- Sits on a bevel pinion's shaft in a robot's wrist, between two ball bearings of 30 x 55 x 13, and passes the clamping force of a lock nut from one inner ring to the other.
- The shaft is 30 across, turning at up to about 1,400 rpm.
- The bearings' outer rings rest against two shoulders in the housing, 57 apart and facing away from each other. The bearings must run without preload from the nut.
- The inner rings' faces are about 38 across; cages and seals begin outside that.
- The housing's bore between the shoulders is 50.
- Grease all round.
- Needed: 1,000 a year.

The nut must be tight, yet the balls must not feel it. That works only if the inner rings are held exactly as far apart as the housing holds the outer ones. The spacer is a plain sleeve 57 mm long, and its length and the squareness of its ends are the dimensions that matter. If it were shorter, the nut would draw the inner rings together and load the balls.

It is turned from C45 bar and left bare, as it runs in grease.

The bore is 30.2 mm, so it slides over the 30 mm shaft without disturbing the fit of the bearings. The outside is 37 mm, which keeps it on the inner rings and off cages and seals, and leaves 6.5 mm to the housing all round.

The wall of 3.4 mm gives a section of 359 mm², so each 10 kN of clamping force makes 28 MPa.

The model, in CadQuery:

```python
"""Mitre spacer."""

import cadquery as cq

LEAD_IN = 0.5
START, END = 63, 120
OUTER, INNER = 37, 30.2  # the nut clamps both inner rings through it

result = (
    cq.Workplane("XY", origin=(0, 0, START))
    .circle(OUTER / 2)
    .circle(INNER / 2)
    .extrude(END - START)
    .faces("<Z or >Z")
    .edges()
    .chamfer(LEAD_IN)
)
```
